This is the first of three numbered jaws, 120° apart, in a small scroll chuck. Lengths run outward from its gripping edge, heights from the rear face of the chuck's disc.

The disc is 61.5 mm across and 12 mm thick. Its way is 10 mm wide, with a tongue on each side from 3.3 to 9.3 mm that leaves 5.5 mm between them. Below, a spiral rib drives the jaw: 2 mm wide, 4.5 mm pitch, top at -0.1, floor at -2.5, smallest radius 15.5 mm. For this jaw the 2.5 mm gaps between ribs start 1.45 mm behind the edge, and every 4.5 mm after that.

The jaws must close on 3 mm stock and, turned end for end, hold 60 mm discs. Each presses with about 750 N. The edge is trued by grinding in the finished chuck, under load. The table is at least 44 mm from the axis, and 600 are needed a year.

Hard edges on a tough core call for 16MnCr5, milled, case-hardened, then ground on its guides. The jaw is 25 mm long, 9.95 mm wide, and rises to 26 mm.

Both ends are blunt 120° points with a 1 mm land, so three jaws close to 0.6 mm. Two steps, 5 mm high, at 10.5 and 18.5 mm hold discs when the jaw is reversed. With a 60 mm disc its tall end is then 40.5 mm from the axis, clear of the table.

The side grooves are 6.03 mm high, 0.03 mm more than the tongues. They open at 45° at each end to find them, and have 0.5 mm corner radii against quench cracks.

Five lens-shaped teeth, 2.3 mm thick, fit the spiral. Their 15 mm faces pass its tightest turn, 15.5 mm, either way round. The gripping land leans back by about 0.03 mm toward the foot, to close parallel as the jaw tips under load. One dot in the left groove marks it as number 1.

The model, in CadQuery:

```python
"""Jaw 1."""

from math import atan, degrees, pi, radians, tan
import cadquery as cq

BODY_D = 61.5
JAWS, WAY_W, WAY_NECK, TONGUE_FROM, TONGUE_TO = 3, 10, 5.5, 3.3, 9.3
SCROLL_PITCH = 4.5
RIB_W = 2
RIB_END_R = 29.75
RIB_END_ANGLE = -80  # the rib's outer end, in degrees round the scroll ring
JAW_L, JAW_LAND, JAW_POINT, JAW_FOOT = 25, 1, 30, 0.2
JAW_SIDE_PLAY, JAW_TONGUE_PLAY = 0.05, 0.03  # both ground after hardening, each jaw to its own way
GUIDE_R, JAW_NECK_PLAY = 0.5, 1.2  # the grooves' corners are round for the quench, and lie clear of the tongues
GUIDE_LEAD = 1.6  # so far from each end the grooves open at 45 degrees, to find the tongues
TRUE_D, TRUE_STOCK = 12, 0.12  # the gripping lands are ground at this opening in the finished chuck, under load
DOT_D = 1.2
DOT_PITCH = 2.2
JAW_H, STEP_H, STEP_AT, STEP_R, RIDGE_DEPTH, RIDGE_R = 26, 5, (10.5, 18.5), 11, 1.1, 18
NOTCHES, NOTCH_FIRST, NOTCH_PITCH, NOTCH_DEPTH = 3, 3.2, 3.8, 1.1
TOOTH_TIP, TOOTH_PLAY, TOOTH_R = -2.2, 0.1, 15
TOOTH_MARGIN = 2.5  # no stub tooth lies within this of an end, so a jaw comes free of the spiral with 3 of its guide still on the tongues
GRIP_D = 19.5
CHUCK_ANGLE = 159
RING_ANGLE = 35
JAW_W = WAY_W - JAW_SIDE_PLAY
JAW_FEED = SCROLL_PITCH / 360
JAW_ANGLES = [-k * 360 / JAWS for k in range(JAWS)]  # jaws 1, 2 and 3, as the spiral's start meets them when the ring closes
SPIRAL_OFFSET = SCROLL_PITCH / (2 * pi)  # the spiral's centre of curvature lies so far beside a radius


def dot():
    """The mark of a 90 degree spot drill, along -Z, to subtract."""
    return cq.Workplane(obj=cq.Solid.makeCone(DOT_D / 2, 0, DOT_D / 2, dir=cq.Vector(0, 0, -1)))


def jaw_outline(stock=0):
    """The jaw seen from its top, pointed at both ends, before its gripping land is trued to x = 0; with stock on its sides and its heel."""
    slope, side = tan(radians(JAW_POINT)), JAW_W / 2 + stock
    point = (side - JAW_LAND / 2) * slope
    half = [(-TRUE_STOCK, JAW_LAND / 2 - TRUE_STOCK / slope), (point, side), (JAW_L - point, side), (JAW_L + stock, JAW_LAND / 2 - stock / slope)]
    return [(x, -y) for x, y in half] + half[::-1]


def jaw_teeth(number):
    """(front, back) of each tooth of jaw 1, 2 or 3 from its gripping land; each jaw's stand a third of a pitch on."""
    along = CHUCK_ANGLE + JAW_ANGLES[number - 1] - RING_ANGLE - RIB_END_ANGLE
    groove = (RIB_END_R + RIB_W - along * JAW_FEED - GRIP_D / 2) % SCROLL_PITCH
    teeth = [(x + TOOTH_PLAY, x + SCROLL_PITCH - RIB_W - TOOTH_PLAY) for x in (groove + k * SCROLL_PITCH for k in range(-1, int(JAW_L / SCROLL_PITCH) + 1))]
    return [(front, back) for front, back in teeth if back > TOOTH_MARGIN and front < JAW_L - TOOTH_MARGIN]


STEP_TOPS = [JAW_H - k * STEP_H for k in range(len(STEP_AT))]
RIDGE_SWEEP = 2 * degrees(atan(WAY_W / RIDGE_R))  # past both sides of the jaw
NOTCH_HEIGHTS = [JAW_H - NOTCH_FIRST - k * NOTCH_PITCH for k in range(NOTCHES)]
GUIDE = (TONGUE_FROM - JAW_TONGUE_PLAY / 2, TONGUE_TO + JAW_TONGUE_PLAY / 2)
GUIDE_FLANK = [(0, GUIDE_LEAD), (GUIDE_LEAD, 0), (JAW_L - GUIDE_LEAD, 0), (JAW_L, GUIDE_LEAD)]  # (along the jaw, opened by)
JAW_NECK = WAY_NECK - JAW_NECK_PLAY
TRUE_TILT = JAW_TONGUE_PLAY / ((BODY_D - TRUE_D) / 2 - GUIDE_LEAD)


def jaw_dots(number):
    """Where a jaw's dots lie along the floor of its left groove."""
    return [JAW_L / 2 + (k - (number - 1) / 2) * DOT_PITCH for k in range(number)]


def guide_groove():
    """The groove in a jaw's left side, with a lead-in at each end, to subtract."""
    half = [(x, (GUIDE[1] - GUIDE[0]) / 2 + flare) for x, flare in GUIDE_FLANK]
    return (
        cq.Workplane(cq.Plane(origin=(0, JAW_NECK / 2, sum(GUIDE) / 2), xDir=(1, 0, 0), normal=(0, 1, 0)))
        .polyline([(x, -y) for x, y in half] + half[::-1])
        .close()
        .extrude(WAY_W)
        .faces("<Y")
        .edges("not |Z")
        .fillet(GUIDE_R)
    )


number = 1

groove, mark = guide_groove(), dot()
jaw = cq.Workplane("XY", origin=(0, 0, JAW_FOOT)).polyline(jaw_outline()).close().extrude(JAW_H - JAW_FOOT)

tooth_plane = cq.Workplane("XY", origin=(0, 0, TOOTH_TIP))
tooth_h = JAW_FOOT - TOOTH_TIP
foot = tooth_plane.polyline(jaw_outline()).close().extrude(tooth_h)
for front, back in jaw_teeth(number):  # lenses, which pass the spiral's tightest turn either way round
    tooth = (
        tooth_plane.moveTo(back - TOOTH_R, -SPIRAL_OFFSET)
        .circle(TOOTH_R)
        .extrude(tooth_h)
        .intersect(tooth_plane.moveTo(front + TOOTH_R, SPIRAL_OFFSET).circle(TOOTH_R).extrude(tooth_h))
        .intersect(foot)
    )
    jaw = jaw.union(tooth)

for x, top in zip(STEP_AT, STEP_TOPS):
    step_plane = cq.Workplane("XY", origin=(x - STEP_R, 0, top - STEP_H))
    step = step_plane.box(2 * JAW_L, STEP_R, STEP_H, centered=(False, True, False))
    jaw = jaw.cut(step.cut(step_plane.circle(STEP_R).extrude(STEP_H)))

for x, top in zip(STEP_AT, STEP_TOPS):
    r, d = RIDGE_R, RIDGE_DEPTH
    ridges = (  # three grooves round each step leave two ridges
        cq.Workplane("XZ", origin=(x - r, 0, 0))
        .transformed(rotate=(0, -RIDGE_SWEEP / 2, 0))
        .polyline([(r - d, top), (r, top - d), (r, top)])
        .close()
        .polyline([(r - d, top - STEP_H / 2), (r, top - STEP_H / 2 - d), (r, top - STEP_H / 2 + d)])
        .close()
        .polyline([(r - d, top - STEP_H), (r, top - STEP_H), (r, top - STEP_H + d)])
        .close()
        .revolve(RIDGE_SWEEP, (0, 0, 0), (0, 1, 0))
    )
    jaw = jaw.cut(ridges)

# the trued land, and its notches
land = [(-NOTCH_DEPTH, 0), (TRUE_TILT * JAW_H, 0), (0, JAW_H), (-NOTCH_DEPTH, JAW_H)]
jaw = jaw.cut(cq.Workplane("XZ").polyline(land).close().extrude(WAY_W, both=True))
for z in NOTCH_HEIGHTS:
    notch = [(NOTCH_DEPTH, z), (-NOTCH_DEPTH, z + 2 * NOTCH_DEPTH), (-NOTCH_DEPTH, z - 2 * NOTCH_DEPTH)]
    jaw = jaw.cut(cq.Workplane("XZ").polyline(notch).close().extrude(WAY_W, both=True))

jaw = jaw.cut(groove).cut(groove.mirror("XZ"))
for x in jaw_dots(number):
    jaw = jaw.cut(mark.rotate((0, 0, 0), (1, 0, 0), -90).translate((x, JAW_NECK / 2, sum(GUIDE) / 2)))

result = jaw
```
